Design the hub that joins a track sprocket to its shaft on a small tracked robot. All distances run outboard from the shaft's 20 mm shoulder.

- Shaft: 14.98 mm across, ending at 21.5 mm. Its 5 mm wide key lies from 3 to 19 mm, has rounded ends and stands 2 mm proud.
- A 20 mm cap, screwed to the shaft's end, must clamp the hub against the shoulder.
- Sprocket: a flat disc 6 mm thick, its middle at 13 mm, with a 30.3 mm centre hole and four 5.5 mm holes on a 66 mm circle. Some sprockets are recessed beyond a radius of 41 mm.
- The sprocket wears and must come off the hub.
- Peak torque 12 N m, radial load up to 310 N.
- 8 a year, used indoors.

The hub is 22 mm long, half a millimetre more than the shaft's end, so the cap presses on it and holds it to the shoulder. A 30 mm boss centres the sprocket. The 78 mm flange outboard of it gives a flat seat and stays inside the recess at 41 mm radius.

Four M5 threads in the 6 mm flange take screws from the inboard side. At 12 N m each carries 12 / (4 × 0.033) = 91 N.

The keyway runs right through, so it can be broached. Its side sees 12 N m at 8.5 mm radius over 11 × 2 mm, about 64 MPa, which 6061-T6 bears well. Boss, flange face and bore are turned in one chucking, so that the sprocket runs true to the shaft.

CAD program (CadQuery, mm):

```python
"""Hub."""

import cadquery as cq

SEAT_D = 15
HUB_D, HUB_L, HUB_FLANGE_D, HUB_FLANGE_T, HUB_PCD = 30, 22, 78, 6, 66
HUB_KEY = (5, 16, 3)
HUB_KEYWAY = 9.8
CHAMFER = 0.5

r, c = HUB_D / 2, CHAMFER
hub = (
    cq.Workplane("XZ")
    .polyline([
        (SEAT_D / 2 + c, 0), (r - c, 0), (r, c), (r, HUB_L - HUB_FLANGE_T), (HUB_FLANGE_D / 2, HUB_L - HUB_FLANGE_T),
        (HUB_FLANGE_D / 2, HUB_L - c), (HUB_FLANGE_D / 2 - c, HUB_L), (SEAT_D / 2, HUB_L), (SEAT_D / 2, c),
    ])
    .close()
    .revolve(360, (0, 0), (0, 1))
    .faces(">Z").workplane(origin=(0, 0, HUB_L))
    .polarArray(HUB_PCD / 2, 0, 360, 4)
    .hole(5)  # M5
    .cut(cq.Workplane("XY").box(HUB_KEYWAY, HUB_KEY[0], HUB_L, centered=(False, True, False)))
)

result = hub
```
